The electronics hull of an ROV hangs under the deck in two split clamps. The upper halves exist; you design the lower half. With two per vehicle, we need 50 a year.

Take the hull's axis as the datum. The hull is a black anodised aluminium tube, 133 mm in diameter where it is clamped. On one side of the clamp a 139 mm collar begins to rise 8 mm from the clamp's mid-plane. The upper half is 15 mm thick and 160 mm wide. Its lower face lies 0.5 mm above the axis and has M4 threads, 16 mm deep, at 74.5 mm either side.

The hull weighs 3.8 kg. Allow 5 g for a hard landing on a boat's deck, shared by both clamps: 93 N each. The hull has its own anode and must stay electrically apart from the frame. The crew removes this half from below, in salt water service.

Acetal insulates the hull from the frame, doesn't scratch the anodising and doesn't corrode. The strap is a flat profile, milled from 15 mm plate, which keeps it 0.5 mm clear of the collar.

It is a half ring with a 133 mm bore and a band 8 mm thick. Under 93 N each side of the band carries 47 N over 15 x 8 mm, or 0.4 MPa, so stiffness and handling set the thickness, not strength.

The top faces stop 0.5 mm below the axis. With the upper half that leaves a 1 mm gap, so the screws grip the tube before the halves meet. The ears are 29.5 mm high and blend into the band with a 3.5 mm radius. Long M4 screws pass up through 4.5 mm holes, and their heads sit on flat faces underneath, where a key reaches them.

CAD program (build123d, mm):

```python
"""Housing strap."""

from build123d import *

CLEAR = {2: 2.4, 2.5: 2.9, 3: 3.4, 4: 4.5, 5: 5.5, 6: 6.6}
DECK_Z = 226
HOUSING_WAIST = 133
HOUSING_Z = 146
HOUSING_CLAMP = dict(bore=HOUSING_WAIST, t=15, half=80, top=DECK_Z - HOUSING_Z, band=8, ear=30, screw=4, screw_x=74.5, thread=16)
CLAMP_GAP = 1
SIDES = (-1, 1)
FORE = (0, -1, 0)


def facing(at, way):
    """A place whose z points along way: out of a hole, or to a screw's head."""
    return Location(Plane(at, z_dir=way))


def strap_outline(clamp):
    with BuildSketch() as half:
        Circle(clamp["bore"] / 2 + clamp["band"])
        RectangleRounded(2 * clamp["half"], 2 * clamp["ear"], 1)
        fillet([v for v in half.vertices() if abs(abs(v.Y) - clamp["ear"]) < 1e-6 and abs(v.X) < clamp["half"] - 2], 3.5)
        Circle(clamp["bore"] / 2, mode=Mode.SUBTRACT)
        with Locations((0, -CLAMP_GAP / 2)):
            Rectangle(4 * clamp["half"], 2 * clamp["half"], align=(Align.CENTER, Align.MIN), mode=Mode.SUBTRACT)
    return half.sketch


clamp = HOUSING_CLAMP

with BuildPart() as half:
    extrude(strap_outline(clamp), clamp["t"] / 2, both=True)
    with Locations(*[facing((s * clamp["screw_x"], -clamp["ear"], 0), FORE) for s in SIDES]):
        Hole(CLEAR[clamp["screw"]] / 2)

result = half.part
```
